A driver finds this push button by touch on the side of a dashboard robot. Measured outward from the resting tip of a 3.5 mm switch key, which needs 1.3 N and moves 0.25 mm, a rigid wall with a 9.4 mm hole begins 1.3 mm out (taken 5.7 mm to either side of the hole's axis; the wall is hollow toward the key, with a radius of about 34.7 mm), and a soft outer skin with a 9.8 mm hole ends between 5.6 and 6.3 mm out. The button goes in from the inside, must never fall out or hold the switch down, and works from -30 to 85 °C; 20,000 a year are needed.

The button has to be captive without any extra piece, so it is a cap with a flange: 9 mm across in the 9.4 mm hole, and 11.4 mm at the flange, which can't follow it out. The flange is 1 mm thick, so 0.3 mm stays free before it meets the wall. That lash takes up the tolerances and keeps the switch from being held down.

It is 7.3 mm long, so it stands 1 to 1.7 mm out of the soft skin, and a press of 0.25 mm leaves at least 0.7 mm of that. At 6.6 mm it would stand 0.3 to 1 mm out. The lower figure is too little for a fingertip to find, and a press would bring the face almost flush.

Moulded in ABS, it is hollow, with walls about 1.2 mm thick and a 1.6 mm top, to keep the face from sinking. A stem in the middle presses the key: a cross of two ribs, 2.6 mm across and 0.65 mm thick. A solid stem would be 1.6 times as thick as the top, and would leave a sink mark in the middle of the face. Ribs of 0.9 mm would still measure 1.27 mm from corner to corner where they cross; these measure 0.92 mm there, which is less than 0.6 of the top, 0.96 mm. The outer edge is rounded by 0.8 mm, and the gate sits on the flange, inside the base.

The part in CadQuery (millimetres):

```python
"""Button. Along Z from the switch's key: a flange that keeps it in the cup, whose side is the rigid wall, and a hollow cap with a stem of two crossed ribs.
The lash at its flange takes up the tolerances, so the switch is never held down; damping grease keeps it quiet, and in its hole until the base is shut."""

import math
import cadquery as cq

DRAFT = 0.6  # degrees, on the rigid wall that the flange meets, and on the stem's ribs
WALL = 1.6
CORNER = 0.5
TYRE_R = 38.5
BUTTON_D = 9
BUTTON_PROUD = 1.7  # where the soft skin ends lowest; 1 is left where it ends highest
BUTTON_LASH = 0.3
BUTTON_FLANGE_D = 11.4
BUTTON_FLANGE_T = 1
BUTTON_WALL = 1.2
BUTTON_STEM_D = 2.6
BUTTON_STEM_T = 0.65  # its ribs at their root; where they cross, they stay within 0.6 of the top from corner to corner
SWITCH_AXIS_H = 4
BASE_BOARD_Z = 12.4
BASE_BOARD_T = 1.6
CUP_R = 36.4
CUP_TOP = 31.8
SLOPE = math.tan(math.radians(DRAFT))
BASE_BOARD_TOP = BASE_BOARD_Z + BASE_BOARD_T
BUTTON_Z = BASE_BOARD_TOP + SWITCH_AXIS_H
BUTTON_X = math.sqrt((CUP_R - (CUP_TOP - BUTTON_Z) * SLOPE - WALL) ** 2 - (BUTTON_FLANGE_D / 2) ** 2) - BUTTON_LASH - BUTTON_FLANGE_T  # where it stands on the switch's key

r, flange, top = BUTTON_D / 2, BUTTON_FLANGE_D / 2, TYRE_R + BUTTON_PROUD - BUTTON_X
button = (
    cq.Workplane("XZ")
    .polyline([(0, top - WALL), (r - BUTTON_WALL - 0.1, top - WALL), (r - BUTTON_WALL, 0), (flange - CORNER, 0), (flange, CORNER),
               (flange, BUTTON_FLANGE_T), (r, BUTTON_FLANGE_T), (r - 0.1, top), (0, top)])
    .close()
    .revolve(360, (0, 0, 0), (0, 1, 0))
    .edges(cq.selectors.RadiusNthSelector(0)).fillet(CORNER)
    .faces(">Z").edges("%CIRCLE").fillet(0.8)
)

# the stem's ribs, from the key to the underside of the top
g = (top - WALL) * SLOPE
rib = (
    cq.Workplane("XY")
    .rect(BUTTON_STEM_D - 2 * g, BUTTON_STEM_T - 2 * g)
    .workplane(offset=top - WALL)
    .rect(BUTTON_STEM_D, BUTTON_STEM_T)
    .loft(ruled=True)
)
for angle in (0, 90):
    button = button.union(rib.rotate((0, 0, 0), (0, 0, 1), angle))

result = button
```
